If its controller fails, a camera head's tilt axis must run against something soft at each end of its travel, so each head needs two buffers and a year's output 200. A steel pin of 10 mm diameter moves at 27 mm radius in an arc-shaped groove of the same radius, 12 mm wide and 11 mm deep, with round ends; it reaches to 1 mm above the groove's floor, and must be caught with its centre 19 degrees before the centre of the groove's end. The drive can push with 10 N m, and the groove is open to rain, sun and frost.

At 27 mm radius, 10 N m is 370 N on the pin. Over a full 10 x 10 mm face that would be 3.7 MPa. Over the 8.7 x 9 mm of rubber that the pin really meets it is about 4.7 MPa. A firm grade of 70 Shore A suits this, and EPDM because it stands weather and ozone.

The buffer fills the end of the groove, so the metal on both sides and behind supports the rubber as it is squeezed. A cradle of 5 mm radius takes the pin and spreads the load, where a flat face would be met along a line. Between pin and groove end there are about 10 mm of rubber.

It is 10 mm thick in the 11 mm groove, so it stays below the surface and has a little room to bulge. The outline is flat and is cut from sheet by water jet; a laser would char rubber this thick and leave its edges tapered. One shape turned over serves both ends. Each buffer is glued into its end, as a loose one could slide along the groove into the pin's way.

The part in CadQuery (millimetres):

```python
"""Tilt buffer. Fills one end of the groove, with a cradle for the pin."""

import math

import cadquery as cq

STOP_R = 27
STOP_GROOVE = (12, 11)
STOP_PIN = (10, 24)
BUFFER_ANGLE = 19
BUFFER_T = 10


def polar(r, angle):
    a = math.radians(angle)
    return (r * math.cos(a), r * math.sin(a))


r_in = STOP_R - STOP_GROOVE[0] / 2
r_out = STOP_R + STOP_GROOVE[0] / 2

# Middle of the rounded end
end_x, end_y = polar(STOP_R, BUFFER_ANGLE)
dx, dy = polar(STOP_GROOVE[0] / 2, BUFFER_ANGLE + 90)
tip = (end_x + dx, end_y + dy)

body = (
    cq.Workplane("XY")
    .moveTo(r_in, 0)
    .lineTo(r_out, 0)
    .threePointArc(polar(r_out, BUFFER_ANGLE / 2), polar(r_out, BUFFER_ANGLE))
    .threePointArc(tip, polar(r_in, BUFFER_ANGLE))
    .threePointArc(polar(r_in, BUFFER_ANGLE / 2), (r_in, 0))
    .close()
    .extrude(BUFFER_T)
)

# Cradle for the pin
pin = cq.Workplane("XY").center(STOP_R, 0).circle(STOP_PIN[0] / 2).extrude(BUFFER_T)

# Flat end, clear of the pin's middle
flat = (
    cq.Workplane("XY")
    .center(STOP_R, STOP_PIN[0] / 4 - STOP_GROOVE[0])
    .rect(2 * STOP_GROOVE[0], 2 * STOP_GROOVE[0])
    .extrude(BUFFER_T)
)

result = body.cut(pin).cut(flat)
```
